Wafers on film are carried in steel ring frames, 276 mm across flats, with a 250 mm bore. Two of these parts, facing each other, support a frame as it slides in, then close on its flats to centre it. 40 a year.

Datum: the frame's centre line and the plate below.

- The frame's underside is at 30 mm height. Closed, there is 0.1 mm beside each flat; each part opens 5 mm.
- Two carriers with tops at 22 mm height, 83 mm from the centre line and 115 mm either way from the middle. Each has four M3 screws, 10 × 15 mm apart, and a 3 mm dowel.
- A drive post, also 22 mm high, with M3 screws 77 and 88 mm out, 15.2 mm off the middle.
- It must also mount 32 mm further in, for 212 mm frames.
- The film may sag. Frames are wet and weigh up to 0.5 kg.
- Room: 165 mm either way from the middle, and from 67 to 165 mm from the centre line when set for 276 mm frames.

The frame needs a ledge under its rim and a lip beside its flat. The lip stands 138.1 mm from the centre line, which gives the 0.1 mm. The ledge starts at 125 mm. With both rails open and the frame against the opposite lip, 2.9 mm of it still rests here.

A rib at the inner edge stands 0.5 mm lower than the ledge. It catches sagging film but does not lift a flat frame. At each end the lip flares by 4 mm over 16 mm, and ledge and rib have 1 mm ramps, so an arriving frame does not catch.

The base is 5.5 mm thick, enough for countersunk M3 heads below the frame. It has two sets of screw and dowel holes 32 mm apart, so one rail serves both sizes.

I mill it from flat bar, underside first, then the steps from that face. Hard anodising resists the sliding steel and the water.

The model, in CadQuery:

```python
"""Guide rail."""

import math
import cadquery as cq

CLEARANCE = {3: 3.4}
LEAD_IN = 0.5
SHOE_HOLES = (10, 15)
FRAME_FLATS = 276
SMALL_FLATS = 212
LEVEL = 815
SIZE_STEP = (FRAME_FLATS - SMALL_FLATS) / 2
TABLE_Z = 785
BELT_PITCH = 3
TEETH = 20
BELT_BACK = 0.8
PITCH_R = BELT_PITCH * TEETH / (2 * math.pi)
CLAMP_GRIP = 1.15
CLAMP_FACE = PITCH_R + BELT_BACK - CLAMP_GRIP
LEDGE_Z, RAMP = LEVEL - TABLE_Z, 1
RAIL_L = 326
RAIL_X = (67, 146)
RAIL_Z = (22, 27.5, 35)
LIP_X, RAIL_LEDGE, RAIL_RIB = FRAME_FLATS / 2 + 0.1, 125, 5  # open, one ledge still carries a frame that lies against the other lip
SHOE_X = 83
SHOE_Y = (-115, 115)
BELT_POST_X = 84
BELT_POST_T = 12
BELT_POST_SCREWS = (-7, 4)
BELT_POST_Y = CLAMP_FACE + BELT_POST_T / 2


def bar(x0, x1, z0, z1):
    """A bar over the whole length of the rail."""
    return cq.Workplane("XY", origin=(x0, 0, z0)).box(x1 - x0, RAIL_L, z1 - z0, centered=(False, True, False))


(inner, outer), (under, base, lip), half = RAIL_X, RAIL_Z, RAIL_L / 2

# keeps the tape from sagging
rib = bar(inner, inner + RAIL_RIB, base, LEDGE_Z - 0.5).faces(">Z").edges("|X").chamfer(RAMP)
ledge = bar(RAIL_LEDGE, outer, base, LEDGE_Z).faces(">Z").edges("|X").chamfer(RAMP)

# lip with lead-ins
lip_bar = (
    cq.Workplane("XY", origin=(0, 0, LEDGE_Z))
    .polyline([
        (LIP_X + 4, 4 - half),
        (outer, 4 - half),
        (outer, half - 4),
        (LIP_X + 4, half - 4),
        (LIP_X, half - 20),
        (LIP_X, 20 - half),
    ])
    .close()
    .extrude(lip - LEDGE_Z)
)

rail = bar(inner, outer, under, base).union(rib).union(ledge).union(lip_bar)

steps = (0, SIZE_STEP)
along, across = SHOE_HOLES
dowels = [(SHOE_X + step, y) for step in steps for y in SHOE_Y]
shoe_screws = [
    (x + dx, y + dy)
    for x, y in dowels
    for dx in (-along / 2, along / 2)
    for dy in (-across / 2, across / 2)
]
post_screws = [(BELT_POST_X + step + x, BELT_POST_Y) for step in steps for x in BELT_POST_SCREWS]

rail = (
    rail.copyWorkplane(cq.Workplane("XY", origin=(0, 0, base)))
    .pushPoints(shoe_screws + post_screws)
    .cskHole(CLEARANCE[3], 2.24 * 3, 90)
)

# dowels
bottom = cq.Workplane(cq.Plane(origin=(0, 0, under), xDir=(1, 0, 0), normal=(0, 0, -1)))
rail = rail.copyWorkplane(bottom).pushPoints(dowels).cskHole(3, 3 + 2 * LEAD_IN, 90)

result = rail
```
